Four upright posts under a rising load bed take its side loads. Each slides in a bought flanged bush, and this part holds the bush on the vehicle's welded frame.

From the post's axis:
- The frame offers an upright plate, 10 mm thick, with its face nominally 67 mm away. Welding scatter must be taken up: allow for packing of 0.5 to 4 mm, 2 mm as a rule.
- That plate has two 22 mm holes, level with each other and 90 mm apart. Screws come from its far side, with heavy washers under their heads, 40 mm across and 6 mm thick, that span the wide holes.
- The bush is 75.04 mm across and 32.5 mm long, under a flange 90 mm across and 7.5 mm thick. It goes in from above.
- The flange's top must stay below the roof sheet, which lies 30 mm above the middle of the screw holes.
- The side wall is 145 mm away.

The post pushes with up to 9 kN in any level direction. The part sits indoors in a damp bay. Make 48 a year.

Because the frame plate's place varies, the block must be adjustable, yet hold 9 kN. It is screwed on with two M16 threads, 90 mm apart and 30 mm deep in its foot. Tightened to about 80 kN each, they hold some 19 kN by friction at 0.12, so the block can be set anywhere in the wide holes and stays there.

The foot lies 65 mm from the bore's axis, which leaves 2 mm for the usual packing. The block is 40 mm high, more than the bush's 32.5 mm, so the bush is held over its full length. With its middle level with the screws, the flange ends 27.5 mm up, under the roof sheet.

The bore is 75 mm, for a press fit, with 1 mm lead-ins. The block is 130 mm wide and 12.5 mm thick at its nose.

It is sawn from S355 and milled, since only the bore and the foot need accuracy. Blackening, kept oiled, protects it without building up in the bore.

The model, in CadQuery:

```python
"""Guide block."""

import cadquery as cq

BAY_LONG = 335
GUIDE_BUSH_D = 75
PIVOT = (270, 10)
BLOCK_T, BLOCK_W, BLOCK_NOSE, BLOCK_FOOT, BLOCK_CORNER = 40, 130, 50, BAY_LONG - PIVOT[0], 28
BLOCK_BOLTS = 90
BLOCK_TAP = 30
PITCH = {3: 0.5, 4: 0.7, 5: 0.8, 6: 1, 8: 1.25, 10: 1.5, 12: 1.75, 16: 2}
LEAD_IN = 1
SIDES = (-1, 1)


def tapped(points, d, deep):
    """A blind thread down from each point on the stack, with its tap drill two pitches deeper."""
    return points.cboreHole(d - PITCH[d], d, deep, depth=deep + 2 * PITCH[d])


def block(bore):
    """Bearing block: the bore runs along z, the foot looks along +x."""
    body = (
        cq.Workplane("XY")
        .center((BLOCK_FOOT - BLOCK_NOSE) / 2, 0)
        .box(BLOCK_FOOT + BLOCK_NOSE, BLOCK_W, BLOCK_T)
        .edges("|Z and <X")
        .chamfer(BLOCK_CORNER)
        .faces(">Z")
        .workplane(origin=(0, 0, 0))
        .hole(bore)
        .edges("%CIRCLE")
        .chamfer(LEAD_IN)
    )
    bolts = (
        body.faces(">X")
        .workplane(origin=(0, 0, 0))
        .pushPoints([(s * BLOCK_BOLTS / 2, 0) for s in SIDES])
    )
    return tapped(bolts, 16, BLOCK_TAP)


def make_guide_block():
    return block(GUIDE_BUSH_D)


result = make_guide_block()
```
